- Link between a servo's output shaft and the potentiometer that reads its angle. Any lost motion here becomes steering error.
- Shaft: an oblong socket, 3.8 × 3.1 mm, 6.0 mm deep, open downward; its floor has a recess 2.5 mm across and 0.6 mm deep.
- Potentiometer: a flat blade 1.45 mm thick and 2.8 mm wide, parallel to the socket's short side. It reaches 2.5 mm into the socket, and its end is chamfered.
- The two axes may be offset by a few hundredths of a millimetre.
- Motion: 90° each way, many times a minute, with hardly any torque. Some grease, up to about 70 °C.
- The blade is pushed in blind at assembly.
- 5,000 a year.

A plain slot needs clearance, and clearance is lost motion. So the blade goes between two sprung jaws whose pads stand 1.37 mm apart, 0.08 mm less than its thickness. They follow the blade and give way to a small offset.

The jaws are 3.4 mm long and stay 0.2 mm clear of the socket all round, so they can flex. Beyond the pads the slit widens to 1.6 mm, and only the pads touch. Chamfers of 0.3 mm at the tips catch the blade blind.

The head is 2.4 mm long and 0.06 mm larger than the socket, so it holds by its press; its oblong shape carries the turn.

Acetal springs back well and slides easily on the blade. The piece is moulded, with the mould parted lengthwise across the slit, so the pads need no undercut. The gate sits on the head, where the recess in the socket's floor has room for its stub.

CAD program (build123d, mm):

```python
"""Sensor coupler. The jaws' tips stand on z = 0. They stay clear of the socket, so that they follow the blade without play."""

from build123d import *

LEAD_IN = 0.2
WIDE_LEAD_IN = 0.3
SOCKET_L = 3.8
SOCKET_W = 3.1
COUPLER_H, COUPLER_PRESS, JAW_H, JAW_PLAY, JAW_SLIT, JAW_PAD_H, JAW_GRIP = 5.8, 0.06, 3.4, 0.2, 1.6, 1.1, 0.08
BLADE_T = 1.45


def level(z):
    return Plane.XY.offset(z)


def socket_outline(z, more=0.0):
    """Oblong, so that it keys the coupler."""
    with BuildSketch(level(z)) as outline:
        SlotOverall(SOCKET_L + more, SOCKET_W + more, rotation=90)
    return outline.sketch


pad, slit = (BLADE_T - JAW_GRIP) / 2, JAW_SLIT / 2
with BuildPart() as coupler:
    extrude(socket_outline(JAW_H, COUPLER_PRESS), COUPLER_H - JAW_H)
    chamfer(coupler.edges().group_by(Axis.Z)[-1], WIDE_LEAD_IN)
    extrude(socket_outline(0, -2 * JAW_PLAY), JAW_H)
    with BuildSketch(Plane.YZ):
        with BuildLine():
            Polyline((0, 0), (pad + WIDE_LEAD_IN, 0), (pad, WIDE_LEAD_IN), (pad, JAW_PAD_H), (slit, JAW_PAD_H + LEAD_IN),
                     (slit, JAW_H - WIDE_LEAD_IN), (slit - WIDE_LEAD_IN, JAW_H), (0, JAW_H), close=True)
        make_face()
        mirror(about=Plane.YZ)
    extrude(amount=SOCKET_W, both=True, mode=Mode.SUBTRACT)

result = coupler.part
```
